The cylinder that closes a palletizing gripper pushes and pulls with up to 1.17 kN, and its back end hangs on this part below the gripper's frame. Taking the 16 mm pin as datum, the frame's flat underside is 109 above, with 9 mm holes through its 20 mm plate at 11, 35 and 59 toward the cylinder, and its rear edge is 2 behind the pin; the cylinder's clevis has a gap of 21, and its floor is 18 from the pin. The frame flexes slightly at every grip, which mustn't bend the piston rod, mass on the gripper costs payload, and the cell is built 24 times a year.

The pin lets the cylinder tilt when the frame flexes, so all this part has to do is hold the pin and stand stiff along the push. A plate set edgeways does that with little mass. It is 20 mm aluminium, cut by laser, with the pin's hole reamed.

Twenty thick leaves 0.5 a side in the clevis. The eye reaches 16 from the pin, 2 short of the clevis's floor, so it can swing.

The neck is 32 wide. Where it starts to widen, 50 above the pin, the push gives 1,170 x 50 / (20 x 32²/6) = 17 MPa. Above that the plate spreads forward to 75 along the frame, to take in all three screws.

They are M8, tapped 18 deep into the top edge. The push tips the bracket about its rear corner, and the front screw takes the most, about 1.5 kN, which that depth of aluminium thread holds easily.

CAD program (OpenSCAD, mm):

```openscad
// Pusher bracket. The origin is the clamp cylinder's pin; x runs toward the frame's rear edge.

$fn = 96;
eps = 0.01;

PITCH = 1.25;  // M8
PLATE = 20;  // every heavy plate
WRIST_SEAT = 2822;
WRIST_HEIGHT = 32;
FLANGE_T = 21;
FRAME_TOP = WRIST_SEAT - WRIST_HEIGHT - FLANGE_T;
FRAME_Z = FRAME_TOP - PLATE;
FRAME_Y = [-530, 465];
PIN_D = 16;
PUSHER_Y = 436;
PUSHER_Z = 2640;
CLEVIS_REACH = 27;
CLEVIS_R = 16;
PUSHER_PIN_Y = PUSHER_Y + CLEVIS_REACH;  // the cylinder hangs on a pin, so that the frame's flexing doesn't bend its rod
BRACKET_Y = [390, FRAME_Y[1]];
BRACKET_BOLT_Y = [404, 428, 452];

near = BRACKET_Y[0] - PUSHER_PIN_Y;
far = BRACKET_Y[1] - PUSHER_PIN_Y;
high = FRAME_Z - PUSHER_Z;
eye = CLEVIS_R;
edge = [[near, high], [near, high - 30], [-eye, 50], [-eye, -eye], [eye, -eye], [eye, 50], [far, high]];
radii = [0, 0, 20, 15, 15, 40, 0];

function unit(v) = v / norm(v);

// The arc that rounds corner p between its neighbours a and b.
function corner(a, p, b, r) =
    r == 0 ? [p] :
    let (
        u = unit(a - p),
        v = unit(b - p),
        half = acos(u * v) / 2,
        centre = p + unit(u + v) * r / sin(half),
        start = p + u * r / tan(half) - centre,
        from = atan2(start[1], start[0]),
        sweep = (180 - 2 * half) * sign(cross(-u, v)),
        steps = ceil($fn * abs(sweep) / 360)
    )
    [for (i = [0:steps]) let (t = from + sweep * i / steps) centre + r * [cos(t), sin(t)]];

// A polygon; radii rounds its corners, 0 leaves one sharp.
module outline(points, radii) {
    n = len(points);
    polygon([
        for (k = [0:n - 1])
            each corner(points[(k + n - 1) % n], points[k], points[(k + 1) % n], radii[k])
    ]);
}

// Blind tapped hole, down from z = 0; the core hole runs three pitches deeper and ends in the drill's point.
module tap(d, core, depth) {
    r = core / 2;
    bottom = depth + 3 * PITCH;
    point = r / tan(59);
    rotate_extrude()
        polygon([
            [0, eps], [0, -bottom - point], [r, -bottom],
            [r, -depth], [d / 2, -depth], [d / 2, eps]
        ]);
}

difference() {
    linear_extrude(PLATE) outline(edge, radii);

    translate([0, 0, -eps]) cylinder(d = PIN_D, h = PLATE + 2 * eps);

    for (y = BRACKET_BOLT_Y)
        translate([y - PUSHER_PIN_Y, high, PLATE / 2])
            rotate([-90, 0, 0])
                tap(8, 6.8, 18);
}
```
